A drone's satellite receiver contains its compass, which the currents in the deck below disturb. This stand lifts it as high as the cover allows.

Requirements, measured from the deck plate's upper face, midway between the stand's two screws:
- The plate is 1.5 mm thick and has 2.5 mm holes at x ±20 mm, reached from below, for 2.2 x 6.5 mm steel tapping screws.
- The receiver measures 28 x 26 x 9 mm and weighs 14 g. It is stuck down with foam tape 28 x 14 mm and 1 mm thick, the long side along x.
- The cover's roof is 30.5 mm above the plate.
- The stand itself must not be magnetic.
- Landings reach 3 g.
- 100 are needed a year.

Receiver and tape take 10 mm of the 30.5 mm under the roof. A stand 19 mm high brings the receiver's top to 29 mm and leaves 1.5 mm clear.

The load is tiny: 14 g at 3 g is 0.4 N. A plain bridge is enough, 30 mm wide and 16 mm long, with top and legs 1.6 mm thick. Its top holds the whole tape.

The feet reach outward past the screws at x ±20. They are 6 mm high, because a 6.5 mm screw through the 1.5 mm plate bites 5 mm deep. The 1.7 mm pilot holes let the screws cut their own thread, so no insert is needed. The screws are steel and stand near the compass. Their field stays fixed to the drone, so the compass must be calibrated after they are fitted, and again if they are changed.

PA12 is non-magnetic, and powder printing makes the open bridge without supports or tooling.

The part in CadQuery (millimetres):

```python
"""GNSS stand."""

import cadquery as cq

TAPPING_PILOT = 1.7
GNSS = (28, 26, 9)
STAND_H = 19
STAND_SCREWS = 40
STAND_FOOT = 6

# Lifts the compass away from the currents below
stand = (
    cq.Workplane("XY")
    .box(GNSS[0] + 2, 16, STAND_H, centered=(True, True, False))
    .cut(
        cq.Workplane("XY").box(
            GNSS[0] - 1.2, 16, STAND_H - 1.6, centered=(True, True, False)
        )
    )
)
feet = (
    cq.Workplane("XY")
    .rarray(STAND_SCREWS - 3, 1, 2, 1)
    .rect(9, 8)
    .extrude(STAND_FOOT)
    .edges("|Z")
    .fillet(2)
)
screws = (
    cq.Workplane("XY")
    .rarray(STAND_SCREWS, 1, 2, 1)
    .circle(TAPPING_PILOT / 2)
    .extrude(STAND_FOOT)
)

result = stand.union(feet).cut(screws)
```
